A small walking robot has one cross shaft that carries three of its gears and turns a crank at each end. Distances are from the shaft's middle.

- Bearings bored 3.05 mm sit from 11.5 to 14.6 mm on both sides. The gears between them are bored 3.1 mm: two run freely, and the third turns with the shaft.
- A hub bored 3.1 mm drives the shaft through an M2.5 cone-point screw, 118° at the point, at 8.85 mm to one side. The hub must also fix the shaft endways.
- Each plastic crank has a hexagon socket, 2.54 mm across flats, from 16 to 25 mm. It is pressed on and must not creep off.
- Torque is 0.15 N m running and 0.39 N m stalled. The outer link then pulls sideways on the crank at 37.7 mm, with 15 N or 39 N.
- Indoor use, handled by pupils.

We need 20,000 a year.

The crank sockets ask for a hexagon and the bearings for 3 mm over its corners. Hexagon bar of 2.6 mm across flats gives both, so the shaft is sawn to 50 mm and turned only at its ends. It fills both sockets to the bottom.

The bending is worst at the bearing's outer end: 15 × (37.7 − 14.6) = 347 N mm, or 189 MPa on a section modulus of 1.83 mm³. At stall it reaches 492 MPa, about the yield of cold-drawn C45. So steel is needed, and with torsion on top a full stall may still bend it.

A conical dimple, 1.8 mm across and 0.54 mm deep, is centred on one flat 33.85 mm from the end. The flat is only 1.5 mm wide, so the dimple's rim breaks both its edges. The screw's point seats in it, which carries the torque and sets the shaft's place endways.

Two grooves at each end, 0.7 mm wide and 2.5 mm in diameter, leave edges that bite into the sockets. The ends are chamfered 0.3 mm to start the press. Nickel plating keeps off rust from fingers.

The model, in build123d:

```python
"""Output shaft. Z runs along it from one end, so its middle lies at Z = 25."""

from math import radians, sqrt, tan
from build123d import *

UP = (Align.CENTER, Align.CENTER, Align.MIN)
GEAR_STEP = 3.5
FINAL_RECESS = 1.2
SOCKET_FLOOR = 2.15
GRUB_AT = 2.4
SHAFT_AF, SHAFT_CHAMFER = 2.6, 0.3  # hobby hexagon shaft, 3 mm over the corners
OUTPUT_L = 50
DIMPLE_D, DIMPLE_ANGLE = 1.8, 118  # takes the point of the hub's screw, and so fixes the shaft endways
DIMPLE_SLOPE = tan(radians(90 - DIMPLE_ANGLE / 2))
DIMPLE_DEEP = DIMPLE_D / 2 * DIMPLE_SLOPE
RINGS_AT, RING_W, RING_D = (2, 4), 0.7, 2.5  # grooves that barb the output shaft's ends
SEAM_X = -5
FINAL_X = SEAM_X + 3 * GEAR_STEP - FINAL_RECESS
HUB_X = FINAL_X + SOCKET_FLOOR


def oblong(x0, x1, y0, y1, radius=0):
    """A rectangle by its sides."""
    with BuildSketch() as outline:
        with Locations(((x0 + x1) / 2, (y0 + y1) / 2)):
            Rectangle(abs(x1 - x0), abs(y1 - y0))
        if radius:
            fillet(outline.vertices(), radius)
    return outline.sketch


def hexagon_shaft(length):
    corner = SHAFT_AF / sqrt(3)
    with BuildPart() as shaft:
        with BuildSketch():
            RegularPolygon(SHAFT_AF / 2, 6, major_radius=False)
        extrude(amount=length)
        with BuildSketch(Plane.XZ):
            Polygon((0, 0), (corner - SHAFT_CHAMFER, 0), (corner + SHAFT_CHAMFER, 2 * SHAFT_CHAMFER), (corner + SHAFT_CHAMFER, length - 2 * SHAFT_CHAMFER),
                    (corner - SHAFT_CHAMFER, length), (0, length), align=None)
        revolve(axis=Axis.Z, mode=Mode.INTERSECT)
    return shaft.part


DIMPLE_AT = OUTPUT_L / 2 + HUB_X + GRUB_AT

with BuildPart() as shaft:
    add(hexagon_shaft(OUTPUT_L))
    with BuildSketch(Plane.XZ):
        for at in RINGS_AT:
            add([oblong(RING_D / 2, SHAFT_AF, at, at + RING_W), oblong(RING_D / 2, SHAFT_AF, OUTPUT_L - at, OUTPUT_L - at - RING_W)])
    revolve(axis=Axis.Z, mode=Mode.SUBTRACT)
    with Locations(Plane((0, SHAFT_AF / 2, DIMPLE_AT), z_dir=(0, -1, 0))):
        Cone(DIMPLE_D / 2, 0, DIMPLE_DEEP, align=UP, mode=Mode.SUBTRACT)

result = shaft.part
```
